- The catch on a kiosk's front door that a fixed, sprung door bolt snaps into.
- Datum: the inner face of the door leaf, 1.5 mm sheet steel, at the bolt's height.
- The bolt is a 10 mm round pin that runs sideways, parallel to the leaf, with its axis 35.5 mm behind that face. It stands 12 mm out of its case.
- A bevel on the bolt lets the door be pushed shut. The catch has to push the bolt back as it arrives.
- The door may hang up to 3 mm high or low.
- Load: someone tugs at the door, which puts about 520 N on the bolt, outward.
- Indoors. Painted together with the door.
- 300 a year.

A flat plate standing square on the leaf takes the tug in its own plane, so it needs no fold or rib. I laser-cut it from 5 mm S235 and weld it on by its 40 mm wide root. Five millimetres fits within the bolt's 12 mm throw and leaves room for the gap to the case.

The slot is 17 mm high and 11 mm wide, centred 35.5 mm from the leaf. On a 10 mm bolt that gives only 0.5 mm each way in depth, so the door doesn't rattle. The height is for a sagging door. The bolt and 3 mm each way add up to 16 mm, but the slot's ends are round: at 16 mm, with the 0.5 mm taken up, it would give only 2.5 mm up and down, and at 3 mm there would be no play left for depth or paint. At 17 mm its straight sides are 6 mm long, so the bolt keeps its play in depth over the full 3 mm up and down.

Behind the slot I leave 8.5 mm of steel. As a bar held at both ends over 17 mm, it sees 520 x 17 / 8 / (5 x 8.5² / 6) = 18 MPa. The plate tapers to 32 mm at its far end, with 8 mm corners. The straight edge between them rides up the bolt's bevel.

CAD program (build123d, mm):

```python
"""Keeper. Its slot lets the door hang 3 mm high or low, with the bolt's play in depth kept."""

from build123d import *

BODY_D = 810
SKIN = 1.5
FRONT_Y = -BODY_D / 2
INNER_Y = FRONT_Y + SKIN
BOLT_Y = -368
KEEPER_T = 5


def outline(*corners):
    """A polygon; a third number rounds that corner."""
    with BuildSketch() as shape:
        Polygon(*[c[:2] for c in corners], align=None)
        for x, y, r in (c for c in corners if len(c) == 3):
            fillet(shape.vertices().sort_by_distance((x, y, 0))[0], r)
    return shape.sketch


def plate(shape, t, *cuts):
    """A flat piece on z = 0: its outline less its holes and cut-outs."""
    with BuildPart() as part:
        with BuildSketch():
            add(shape)
            for cut in cuts:
                add(cut, mode=Mode.SUBTRACT)
        extrude(amount=t)
    return part.part


reach = BOLT_Y - INNER_Y

result = plate(outline((0, -20), (reach + 14, -16, 8), (reach + 14, 16, 8), (0, 20)), KEEPER_T, Pos(reach, 0) * SlotOverall(17, 11, rotation=90))
```
